A mower's outer shell rides on four posts that end in balls, and this part joins shell to ball. The ball's centre is the datum, with z upward.

- Ball: 11 mm across, on a neck 6.6 mm across. In a collision the post tilts up to 18 degrees any way.
- A hollow pin in the shell bears on the ball from above, from z 5.1.
- The shell offers two screw bosses, 17 mm either side, that end at z −4 with a spigot 5 across and 2.6 long. Each screw has a 9 mm washer.
- People lift the mower by its shell, which hangs up to 30 N on one joint. It must hold with a good margin when wet, yet a service hand must be able to pull the shell off.
- Outdoor life, no rattle.
- 200,000 a year.

Holding, releasing, tilting and staying quiet are four jobs that one piece of firm rubber can do, so I press it in EPDM of 80 Shore A. The ball sits in a matching hollow. Below it the throat narrows to 8.8 mm and must stretch by a quarter to let the 11 mm ball through. I estimate that this takes about 60 N, twice the load from lifting; it needs a pull test.

Under the throat the mouth flares to 15.6 mm, which leads the ball in and gives the neck room to tilt. The neck meets the throat's edge at about 16 degrees; at the full 18 it presses 0.14 mm into the rubber, which gives way. The top is open, so the shell's pin rests on the ball itself and the rubber carries none of the shell's weight.

The body is 21 mm across. A flange 3 mm thick reaches out to both bosses, with 5 mm holes over the spigots. The washer stops on the 2.6 mm spigot, so the rubber is pinched by 0.4 mm and no more.

The part in CadQuery (millimetres):

```python
"""Socket. Snaps over a post's ball, whose centre is the origin. In 80 Shore A its throat holds an estimated 60 N wet, twice the load from lifting; not yet tested."""

import math
import cadquery as cq

BALL_D = 11
SOCKET_EAR = 17
SOCKET_SPIGOT = (5, 2.6)


def lean(height, draft):
    return abs(height) * math.tan(math.radians(draft))


THROAT_R = 4.4
THROAT_Z = -math.sqrt((BALL_D / 2) ** 2 - THROAT_R ** 2)

base = cq.Workplane("XY", origin=(0, 0, -7))
outline = cq.Sketch().rect(11, 2 * SOCKET_EAR + 11).vertices().fillet(5)
ears = base.placeSketch(outline).extrude(3, taper=1)
body = base.circle(21 / 2).extrude(11, taper=1)

# Funnel, throat, ball seat and flared mouth, from the bottom up
middle = math.asin(THROAT_Z / (BALL_D / 2)) / 2
cavity = (
    cq.Workplane("XZ")
    .moveTo(0, -7)
    .lineTo(7.8, -7)
    .lineTo(THROAT_R, THROAT_Z)
    .threePointArc(
        (BALL_D / 2 * math.cos(middle), BALL_D / 2 * math.sin(middle)),
        (BALL_D / 2, 0),
    )
    .lineTo(BALL_D / 2 + lean(4, 1.5), 4)
    .lineTo(0, 4)
    .close()
    .revolve(360, (0, 0), (0, 1))
)

spigot_holes = (
    base.pushPoints([(0, -SOCKET_EAR), (0, SOCKET_EAR)])
    .circle(SOCKET_SPIGOT[0] / 2)
    .extrude(3)
)

result = ears.union(body).cut(cavity).cut(spigot_holes)
```
